We need the motor pinion for the base axis of a palletizing robot. It drives a gear of 98 teeth, module 2.5, 20° pressure angle, whose centre lies 157.5 mm from the motor's. That gear's teeth lie 51 to 81 mm from the motor's flange face.

The motor shaft is 38 mm across and 80 mm long, with a 10 mm key that stands 3 mm proud and an M12 thread in its end. It starts at a 45 mm shoulder, level with the flange face; the housing round the shoulder lies 2 mm further back. An end screw with a 44 mm washer is to clamp the pinion. The pinion comes out on the motor's shaft, through a 92 mm hole.

Torque peaks at 49 N m, reversing with every cycle, at speeds up to 3,500 rpm, in oil. The shop can harden gears but cannot grind their flanks. Make 400 a year.

The centre distance settles the teeth: 2 × 157.5 / 2.5 − 98 = 28. Their tips lie on 75 mm, which passes the 92 mm hole.

At 49 N m the teeth carry 1.4 kN over a 30 mm face, roughly 50 MPa at the root. Wear matters more than strength, so the pinion is 16MnCr5, hobbed and case-hardened. With flanks left as hobbed, each tooth is cut 0.1 mm thin to leave room for growth in hardening. Only the bore is ground afterwards.

The teeth sit at the far end of a plain hub. At 62 mm the hub is smaller than the 63.75 mm root circle, so the hob runs out freely. The whole piece is 81 mm long, 1 mm more than the shaft, so the end washer clamps the pinion and not the shaft. The broached keyway is 3.3 mm deep and leaves about 9 mm of steel under the tooth roots.

The part in CadQuery (millimetres):

```python
"""A1 pinion, for the base axis. z = 0 is the motor's flange face, and the shaft points toward -z."""

import math
import cadquery as cq

LEAD_IN = 1
FIT = 0.04  # half of it is the key's play in the width of the keyway

# large motor
SHAFT_D = 38
SHAFT_L = 80
KEY = 10
KEYWAY_DEPTH = 3.3

# stage 1
MODULE = 2.5
PINION = 28
WIDTH = 30
HUB_D = 62

BACKLASH = 0.1
HUB_PROUD = 1  # pinions and pulleys stand past the shaft's end, so that the end screw clamps them


def polar(radius, angle):
    return radius * math.cos(math.radians(angle)), radius * math.sin(math.radians(angle))


def gear_outline(workplane, module, teeth):
    """Involute teeth of 20 degrees, the first on +x."""
    pitch_r, pressure = module * teeth / 2, math.radians(20)
    base_r, root_r, tip_r = pitch_r * math.cos(pressure), pitch_r - 1.25 * module, pitch_r + module

    def half_angle(r):
        roll = math.acos(min(base_r / r, 1))
        return math.degrees((math.pi * module / 2 - BACKLASH) / (2 * pitch_r) + math.tan(pressure) - pressure - math.tan(roll) + roll)

    foot_r = max(base_r, root_r + 0.35 * module)
    root_angle = half_angle(foot_r) + math.degrees(0.15 * module / root_r)
    outline = workplane.moveTo(*polar(root_r, -root_angle))
    for k in range(teeth):
        middle = 360 * k / teeth
        if k:
            outline = outline.lineTo(*polar(root_r, middle - root_angle))
        rising, falling = (
            [polar(r, middle + side * half_angle(r)) for r in (foot_r, pitch_r, tip_r)] for side in (-1, 1)
        )
        outline = (
            outline.lineTo(*rising[0])
            .threePointArc(rising[1], rising[2])
            .threePointArc(polar(tip_r, middle), falling[2])
            .threePointArc(falling[1], falling[0])
            .lineTo(*polar(root_r, middle + root_angle))
        )
    return outline.close()


length = SHAFT_L + HUB_PROUD
shaft_r, lead = SHAFT_D / 2, LEAD_IN / 2

hub = cq.Workplane("XY").circle(HUB_D / 2).extrude(-length)
teeth = gear_outline(cq.Workplane("XY", origin=(0, 0, -length)), MODULE, PINION).extrude(WIDTH)

# the bore, with a chamfer at each end
bore = (
    cq.Workplane("XZ")
    .polyline([
        (0, -length),
        (shaft_r + lead, -length),
        (shaft_r, -length + lead),
        (shaft_r, -lead),
        (shaft_r + lead, 0),
        (0, 0),
    ])
    .close()
    .revolve(360, (0, 0), (0, 1))
)

keyway_r = shaft_r + KEYWAY_DEPTH
keyway = cq.Workplane("XY").center(keyway_r / 2, 0).rect(keyway_r, KEY + FIT / 2).extrude(-length)

result = hub.union(teeth).cut(bore).cut(keyway)
```
